Please design the stud by which a spindle's drawbar pulls in a BT40 tool holder. Heights are from the holder's end face, positive towards the drawbar.

- Holder: 17 H7 counterbore to -7 mm, mouth chamfered 0.6 mm at 45°; M16 x 2 thread below, to -30 mm. A collar 23 mm across seats on the end face.
- Gripper: 45° face, outer edge at 28 ±0.1; head 15 and neck 10 mm across, both +0/-0.1; neck clear from 10 mm up.
- Flat tip at 35 ±0.1; a coolant tube seals on its 6 to 9 mm ring.
- Socket: 19 x 24 mm slot, over the head; 50 N m at most.
- Pull 12 kN, 50,000 times; no yield at 30 kN.
- Coolant passes through at 70 bar and 20 L/min, losing 10 bar at most. The holder joint must not leak.
- Speed 12,000 rpm.

We need 50,000 a year.

The gripping face must resist wear while the neck stays tough, so I turn the stud from 20MnCr5 bar, carburise it and grind the working faces between centres.

A 4 mm bore loses about 6.7 bar at 20 L/min and leaves 65 mm² of neck, or 184 MPa at 12 kN. The bore is kept free of case, to leave the neck a thicker core for 30 kN. The thread is masked from the carburising too, as a hard case would make its roots brittle and liable to crack under the repeated pull.

Two opposite flats, which balance each other, take the upper 4 mm of the 6 mm flange and leave a round 2 mm collar with an unbroken sealing face. A 3 mm radius joins flange to neck and ends at 9 mm, clear of the gripper.

The lead-in cone, 30° a side, leaves a 10.3 mm tip for the tube's seal. Below the seat, a 5.5 mm pilot to 17 h7 centres the stud. A 13 mm relief lets the threading tool run out, and the shank ends at -25 mm, clear of the hole's bottom.

The model, in build123d:

```python
"""Pull stud."""

from math import radians, tan
from build123d import *

TIP_Z = 35
GRIP_Z = 28
GRIP_ANGLE = 45
HEAD_D = 14.95  # 15 +0/-0.1
RIM_L = 3
LEAD_ANGLE = 30  # lead-in cone to the flat tip
NECK_D = 9.95  # 10 +0/-0.1
HEAD_FILLET = 1
NECK_FILLET = 3  # blend into the flange
FLANGE_D = 22.9  # 23 +0/-0.2
FLANGE_L = 6
COLLAR_L = 2
ACROSS_FLATS = 18.9  # 19 +0/-0.2
FLAT_FILLET = 0.5  # root of each flat
BACK_CHAMFER = 1
SEAT_CHAMFER = 0.5
SEAT_CHAMFER_ANGLE = 30
PILOT_D = 16.99  # 17 h7, a slip fit in the holder's 17 H7
PILOT_L = 5.5
PILOT_CHAMFER = 0.5
PILOT_FILLET = 0.5  # lies in the chamfer of the holder's mouth
RELIEF_D = 13
RELIEF_L = 3.5
RELIEF_FILLET = 1
THREAD_D = 16
PITCH = 2
THREAD_ANGLE = 60
ROOT_D = 13.5
ROOT_FLAT = 0.35
SHANK_L = 25
END_D = 12.5
END_ANGLE = 35
NOSE_FILLET = 0.8  # leading edges of thread and pilot
BORE_D = 4  # runs right through
CENTRE_D = 4.8
CENTRE_ANGLE = 60
RIM_Z = GRIP_Z + RIM_L
TIP_D = HEAD_D - 2 * (TIP_Z - RIM_Z) * tan(radians(LEAD_ANGLE))
NECK_Z = GRIP_Z - (HEAD_D - NECK_D) / 2 / tan(radians(GRIP_ANGLE))
RELIEF_Z = -PILOT_L - RELIEF_L
THREAD_TOP_Z = RELIEF_Z - (THREAD_D - RELIEF_D) / 2
THREAD_START_Z = -SHANK_L + (THREAD_D - END_D) / 2 / tan(radians(END_ANGLE))
OUTLINE = {
    "end": (END_D, -SHANK_L, NOSE_FILLET),
    "thread start": (THREAD_D, THREAD_START_Z, 0),
    "thread top": (THREAD_D, THREAD_TOP_Z, 0),
    "relief start": (RELIEF_D, RELIEF_Z, RELIEF_FILLET),
    "relief root": (RELIEF_D, -PILOT_L, RELIEF_FILLET),
    "pilot chamfer": (PILOT_D - 2 * PILOT_CHAMFER, -PILOT_L, NOSE_FILLET),
    "pilot edge": (PILOT_D, -PILOT_L + PILOT_CHAMFER, 0),
    "pilot root": (PILOT_D, 0, PILOT_FILLET),
    "seat edge": (FLANGE_D - 2 * SEAT_CHAMFER, 0, 0),
    "collar": (FLANGE_D, SEAT_CHAMFER / tan(radians(SEAT_CHAMFER_ANGLE)), 0),
    "flange edge": (FLANGE_D, FLANGE_L - BACK_CHAMFER, 0),
    "flange back": (FLANGE_D - 2 * BACK_CHAMFER, FLANGE_L, 0),
    "neck root": (NECK_D, FLANGE_L, NECK_FILLET),
    "head root": (NECK_D, NECK_Z, HEAD_FILLET),
    "grip edge": (HEAD_D, GRIP_Z, 0),
    "rim edge": (HEAD_D, RIM_Z, 0),
    "tip": (TIP_D, TIP_Z, 0),
}


def thread_groove():
    """One turn of the thread's groove, rising from z = 0."""
    root, mouth = ROOT_D / 2, THREAD_D / 2 + 0.1
    half = ROOT_FLAT / 2 + (mouth - root) * tan(radians(THREAD_ANGLE / 2))
    with BuildPart() as groove:
        with BuildLine():
            turn = Helix(PITCH, PITCH, root)
        with BuildSketch(Plane.XZ):
            Polygon((root, -ROOT_FLAT / 2), (mouth, -half), (mouth, half), (root, ROOT_FLAT / 2), align=None)
        sweep(path=turn, is_frenet=True)
    return groove.part


groove = thread_groove()
with BuildPart() as stud:
    with BuildSketch(Plane.XZ) as section:
        Polygon((0, -SHANK_L), *[(d / 2, z) for d, z, _ in OUTLINE.values()], (0, TIP_Z), align=None)
        for d, z, radius in OUTLINE.values():
            if radius:
                fillet(section.vertices().sort_by_distance((d / 2, z))[0], radius)
    revolve(axis=Axis.Z)

    # Right-hand thread, running out in the relief
    with Locations(*[(0, 0, z) for z in range(-SHANK_L - PITCH, int(RELIEF_Z), PITCH)]):
        add(groove, mode=Mode.SUBTRACT)

    # Two spanner flats
    with BuildSketch(Plane.YZ):
        with Locations((0, COLLAR_L + FLANGE_L / 2)), GridLocations(ACROSS_FLATS + FLANGE_L, 0, 2, 1):
            RectangleRounded(FLANGE_L, FLANGE_L, FLAT_FILLET)
    extrude(amount=FLANGE_D / 2, both=True, mode=Mode.SUBTRACT)

    # Coolant bore and centre seats
    with Locations(Plane.XY.offset(TIP_Z), Plane.YX.offset(SHANK_L)):
        CounterSinkHole(BORE_D / 2, CENTRE_D / 2, counter_sink_angle=CENTRE_ANGLE)

result = stud.part
```
